A 7,200 rpm motor drives the brush roller of a floor robot, and this pinion passes on its torque, 42 mN m when the roller jams. It sits on a 2.3 mm steel shaft that ends 10.4 mm from the motor's face and is knurled to 2.38 mm between 7.4 and 9.8 mm; it meshes with a nylon wheel of module 0.6, 54 teeth and shift -0.3, 19.8 mm away and 6.5 to 10 mm from the same face, for a ratio of 4.5. Screw heads reach 3.9 mm, a cover lies at 11.3 mm, and 100,000 pieces are needed a year.

The ratio calls for 12 teeth of module 0.6. So few teeth would be undercut at the root, so the profile is shifted by +0.3, which also matches the wheel's -0.3.

The pinion has the most tooth contacts in the train and grips a knurled steel shaft, so it is metal. Free-cutting brass C360 turns and hobs quickly from bar and runs well on nylon.

The bore is 2.3 mm, the plain shaft's size, and is pressed over the knurl, which bites 0.08 mm on the diameter. At a jam the shaft's surface must hold 42 / 1.15 = 37 N. The wall from bore to tooth root is 1.9 mm, enough for the press fit.

It is 4.2 mm long, from 6.2 mm to the shaft's end. That covers the whole knurl, overlaps the wheel on both sides, and clears the screw heads and the cover.

The part in build123d (millimetres):

```python
"""Roller pinion. z = 0 is its end toward the motor, 6.2 mm from the motor's face."""

from math import acos, cos, degrees, pi, radians, sin, tan
from build123d import *

CUT = Mode.SUBTRACT
O = (0, 0)
DRAFT = 0.6  # degrees, the default of the functions below; this part has none
WHEEL_SHIFT, BACKLASH = 0.3, 0.1
ROLLER_MOTOR = (27.7, 38, 10, 2.5, 2.3, 10.4, 16, 2.5)  # 385 frame
ROLLER_STAGES = [(0.8, 24, 18), (0.6, 54, 12)]  # 6 to 1
ROLLER_PINION = (6.2, 10.4)


def polar(r, angle, centre=O):
    return centre[0] + r * cos(radians(angle)), centre[1] + r * sin(radians(angle))


def discs(d, *spots):
    with BuildSketch() as sketch:
        with Locations(*(spots or [O])):
            Circle(d / 2)
    return sketch.sketch


def outline(*corners, r=0):
    """A closed figure; a corner marked "arc" is a point on the arc between its neighbours."""
    rows = zip([corners[-1], *corners], corners, [*corners[1:], corners[0]])
    edges = [Edge.make_three_point_arc(a, b[:2], c) if "arc" in b else Edge.make_line(b, c) for a, b, c in rows if "arc" not in c]
    with BuildSketch() as sketch:
        make_face(edges)
        if r:
            fillet(sketch.vertices(), r)
    return sketch.sketch


def gear(module, teeth, shift=0, phase=0):
    """Involute teeth of 20 degrees. With phase 0 a tooth lies on +x, with 0.5 a gap."""
    pitch = module * teeth / 2
    base, tip, root = pitch * cos(radians(20)), pitch + module * (1 + shift), pitch - module * (1.25 - shift)
    involute = lambda r: degrees(tan(acos(base / r)) - acos(base / r))
    thick = module * (pi / 2 + 2 * shift * tan(radians(20))) - BACKLASH / 2
    half = lambda r: degrees(thick / 2 / pitch) + involute(pitch) - involute(max(r, base))
    start = base if base > root + 0.05 else root
    mid = start + 0.4 * (tip - start)
    corners = []
    for k in range(teeth):
        for way in (-1, 1):
            at = lambda r: polar(r, 360 * (k + phase) / teeth + way * half(r))
            corners += [*([at(root)] if start > root else []), at(start), (*at(mid), "arc"), at(tip)][::-way]
    return outline(*corners)


def prism(sketch, start, end, draft=DRAFT, plane=Plane.XY):
    """The sketch extruded from level start to level end, narrowing by draft on the way."""
    solids = []
    for face in sketch.faces():
        solid = Solid.extrude(face, (0, 0, end - start))
        if draft:
            sides = [side for side in solid.faces() if abs(side.normal_at().Z) < 0.5]
            solid = solid.draft(sides, Plane.XY, draft if end > start else -draft)
        solids.append(plane.offset(start).location * solid)
    return solids[0] if len(solids) == 1 else Part(solids)


def pad(sketch, start, end, draft=DRAFT, plane=Plane.XY):
    add(prism(sketch, start, end, draft, plane).solids())


def pocket(sketch, start, end, draft=DRAFT, plane=Plane.XY):
    add(prism(sketch, start, end, draft, plane).solids(), mode=CUT)


def holes(d, spots, start, end, plane=Plane.XY):
    pocket(discs(d, *spots), start, end, 0, plane)


stage = ROLLER_STAGES[-1]
shift = WHEEL_SHIFT
span = ROLLER_PINION
motor = ROLLER_MOTOR

with BuildPart() as part:
    pad(gear(stage[0], stage[2], shift), 0, span[1] - span[0], 0)
    holes(motor[4], [O], 0, span[1] - span[0])

result = part.part
```
